9,000 of these a year tie together the framed backs of a corner bookshelf, and each carries the rear edge of one shelf. It spans 280 mm between two posts 20 mm thick. A groove 7 mm wide and 12 mm deep runs along the posts' inner edges, and in it are mortises 7 mm wide, 36.5 mm long with round ends and 23 mm deep from the edge. Loose panels above and below have 6.5 mm tongues that end 18.5 mm from the rail's centre line. From the middle of that line, the shelf's 8 mm dowels enter the room face by 11 mm at 120 mm to each side, and M6 bolts come through from behind at 88 mm to each side, with 20 mm washers; washer and head stack 3.5 mm high and must not touch the wall. One dowel may press down with 350 N. The shelf can swell or shrink 2.6 mm between its dowels as the room's humidity changes, and one rail must suit either back.

Beech, 60 × 20 mm, is routed with a slot cutter for the grooves and tenons. The tenons are 6.8 mm thick and 22 mm long, with rounded edges that fill the mortises' round ends and so fix the rail's height.

Both long edges have a groove 7 mm wide and 12 mm deep. It leaves 36 mm of full-thickness wood along the centre line, and the panel tongues stop 0.5 mm short of its floor.

The left bolt and dowel have round holes, which locate the shelf. The right pair have level slots with 5 mm of travel each way, against the 2.6 mm needed. The slots are no taller than the round holes, so the dowels carry load on both sides: 350 N over 8 × 11 mm is 4 MPa.

Bolt heads sit in 4 mm deep recesses, 0.5 mm below the rear face. The dowel holes are 12 mm deep and stay blind.

The model, in CadQuery:

```python
"""Middle rail. The origin is the middle of its centre line, at mid-thickness; y is up and +z faces the room."""

import cadquery as cq

T = 20  # thickness
EDGE_R = 3
FIELD_W = 280  # between the stiles
RAIL_W = 60
GROOVE_W, GROOVE_DEPTH = 7, 12
TENON_T, TENON_L, TENON_R = 6.8, 22, 3.5
TENON_W = RAIL_W - 2 * GROOVE_DEPTH
HAUNCH_L, HAUNCH_W, ROOT_W = 8, 48, 56
BOLTS, DOWELS = (-88, 88), (-120, 120)
SLOT_TRAVEL = 10  # 5 mm each way, lets the shelf swell or shrink
BOLT_HOLE = 7
WASHER_D = 20
HEAD_BORE, HEAD_DEPTH = WASHER_D + 1, 4
DOWEL_HOLE = 8.1
DOWEL_IN_FACE = 12
UPPER = cq.Plane(origin=(0, 0, T / 2), xDir=(1, 0, 0), normal=(0, 0, 1))
LOWER = cq.Plane(origin=(0, 0, -T / 2), xDir=(1, 0, 0), normal=(0, 0, -1))


def tenons():
    """The rail's two tenons; rounded edges fill the mortises' ends, and rounded tips lead them in. The grooves later cut off the haunches."""
    part = cq.Workplane().box(FIELD_W + 2 * TENON_L, TENON_W, TENON_T)
    for length, width in ((FIELD_W + 2 * HAUNCH_L, HAUNCH_W), (FIELD_W, ROOT_W)):
        part = part.union(cq.Workplane().box(length, width, TENON_T))
        part = part.edges("|Z").sort(lambda e: e.Center().Length)[:4].fillet(TENON_R)
    return (
        part.faces("|Z")
        .edges()
        .filter(lambda e: abs(e.Center().x) > FIELD_W / 2 + HAUNCH_L - 1)
        .fillet(EDGE_R)
    )


grooves = [-1, 1]

part = cq.Workplane().box(FIELD_W, RAIL_W, T).union(tenons())
part = part.cut(
    cq.Workplane()
    .pushPoints([(0, side * RAIL_W / 2) for side in grooves])
    .box(FIELD_W + 2 * TENON_L, 2 * GROOVE_DEPTH, GROOVE_W)
)
for face, (fixed, sliding), width, depth in (
    (LOWER, BOLTS, HEAD_BORE, HEAD_DEPTH),
    (LOWER, BOLTS, BOLT_HOLE, T),
    (UPPER, DOWELS, DOWEL_HOLE, DOWEL_IN_FACE),
):
    part = part.cut(
        cq.Workplane(face)
        .moveTo(fixed, 0)
        .circle(width / 2)
        .moveTo(sliding, 0)
        .slot2D(SLOT_TRAVEL + width, width)
        .extrude(-depth)
    )

result = part
```
